Sliding carriages hang from a beam, each by two steel bars that reach over plastic running strips. Between bar and strip goes a replaceable sliding piece, which is what you're designing.

- The bar above is 25 × 160 mm and 15 mm thick, with two 9 mm through holes 50 mm either side of its middle. It can be reached from above only.
- From the bar's underside to the polyamide strip there is 13 mm, including 1 mm of running play.
- Shims of 0 to 4 mm go between the bar and your part, to suit rolled steel and later wear.
- The strip supports 24 mm of the 25 mm width.
- Load is 2.6 kN, doubled for shock. Speed is 150 mm/s.
- Nothing may stick out and score the strip.
- 200 are needed each year.

Since the strip is the soft partner, this piece can be plain steel with a smooth face. I use bright S355 flat bar, 25 × 10 mm, sawn to 160 mm and zinc plated. Over 24 × 160 mm the doubled load of 5.2 kN presses with 1.4 MPa, which is light for polyamide.

Two M8 threads go right through, 50 mm either side of the middle, so the screws come in from above. The 10 mm thickness follows from them. An M8 × 25 screw through the 15 mm bar ends nominally flush with the sliding face when there are no shims. That is too close: the screw may be 0.4 mm over length and the bar a little thin, and then the tip scores the strip. So with any pack under 2 mm, a 1.6 mm washer must go under each screw head; without shims this leaves 8.4 mm of thread. With the thickest pack of 4 mm, and no washer, the screw still holds in 6 mm of thread.

With a normal 2 mm pack, 1 mm of play remains. Tumbling breaks the edges, so they don't scrape the strip.

The part in CadQuery (millimetres):

```python
"""Guide liner."""

import cadquery as cq

GUIDE, LINER_T, LINER_SCREW_Y = (25, 160, 15), 10, 50
BOTH = (1, -1)
LINER_SCREWS = [(0, e * LINER_SCREW_Y) for e in BOTH]


def guide_layer(thickness, hole):
    return (
        cq.Workplane("XY")
        .rect(*GUIDE[:2])
        .pushPoints(LINER_SCREWS)
        .circle(hole / 2)
        .extrude(thickness)
    )


def make_guide_liner():
    """Screwed under the guide bar; the carriage hangs on the wear strip by it."""
    return guide_layer(LINER_T, 8)


result = make_guide_liner()
```
